- Holds up one side of a light plastic deck while a robot is assembled; later the front and rear shells carry the deck.
- Datum: upper face of an aluminium plate; y runs to the rear, in mm.
- The plate has two M4 threads at y = 40, 18 apart.
- The deck's underside passes 67 above the plate at y = 0 and falls 10° to the front.
- Between stay and deck go two foam pads, 20 × 20 and 8 thick, squeezed to 6, at about y = −62 and y = 0. The deck's centre of mass lies between them.
- Load: about 5 N, the whole deck's weight, though a second stay shares it.
- Dry, inside the covers.
- 600 a year.

A load of 5 N needs a shelf at the right height and slope, not strength. The stay is one strip of 2 mm DC01, 36 mm wide, laser-cut, bent twice and zinc plated.

Its foot runs back from the web at y = 20 to y = 52, with two 4.5 mm holes at y = 40, where a driver reaches them from above behind the web. The web rises, and the flange runs forward to y = −75, far enough to carry the whole front pad.

The flange slopes by the deck's own 10°, so the pads are squeezed evenly. Its upper face lies 6 mm below the deck, measured square to it, which leaves the pads their squeezed thickness. At 36 mm the strip is wide enough for both the 18 mm screw pitch and the 20 mm pads.

The model, in FreeCAD:

```python
"""Deck stay. Is screwed to the top plate; its sloping flange has a foam pad ahead of the deck's centre of mass and one behind it."""

import math
import FreeCAD as App
import Part
from FreeCAD import Vector

CLEAR = {3: 3.4, 4: 4.5, 5: 5.5, 6: 6.6, 8: 9}  # clearance holes by thread
DECK_Z, DECK_TILT = 455, 10
TOP_Z = 380
TOP_T = 8
BRACKET_T = 2
PAD_GAP = 6  # between flange and deck: the foam pads' squeezed thickness
DECK_STAY_W = 36
DECK_STAY_Y = (-75, 20, 52)  # the flange's tip, the web and the foot's end
DECK_STAY_PITCH = 18
DECK_SCREW_Y = 40


def strip(middle, thick, width):
    """Bent strip along its middle line in the YZ plane, with an inside radius of one thickness."""
    points = [Vector(0, y, z) for y, z in middle]
    ways = [(b - a).normalize() for a, b in zip(points, points[1:])]
    normals = [Vector(0, -w.z, w.y) for w in ways]
    mitres = [normals[0], *((a + b) * (1 / (1 + a.dot(b))) for a, b in zip(normals, normals[1:])), normals[-1]]
    left, right = ([p + m * (side * thick / 2) for p, m in zip(points, mitres)] for side in (1, -1))
    profile = Part.Face(Part.makePolygon([*left, *right[::-1], left[0]]))
    profile.translate(Vector(-width / 2, 0, 0))
    solid = profile.extrude(Vector(width, 0, 0))

    def edge_at(corner):
        return min(solid.Edges, key=lambda e: e.CenterOfMass.distanceToPoint(corner))

    for k in range(1, len(points) - 1):
        inner, outer = (left[k], right[k]) if ways[k - 1].cross(ways[k]).x > 0 else (right[k], left[k])
        solid = solid.makeFillet(thick, [edge_at(inner)])
        solid = solid.makeFillet(2 * thick, [edge_at(outer)])
    return solid


tip, web, heel = DECK_STAY_Y
rise = DECK_Z - TOP_Z - TOP_T - (BRACKET_T / 2 + PAD_GAP) / math.cos(math.radians(DECK_TILT))
slope = math.tan(math.radians(DECK_TILT))
middle = [(heel, BRACKET_T / 2), (web, BRACKET_T / 2), (web, rise + slope * web), (tip, rise + slope * tip)]
part = strip(middle, BRACKET_T, DECK_STAY_W)
for x in (-DECK_STAY_PITCH / 2, DECK_STAY_PITCH / 2):
    part = part.cut(Part.makeCylinder(CLEAR[4] / 2, BRACKET_T, Vector(x, DECK_SCREW_Y, 0)))

result = part
Part.show(result)
```
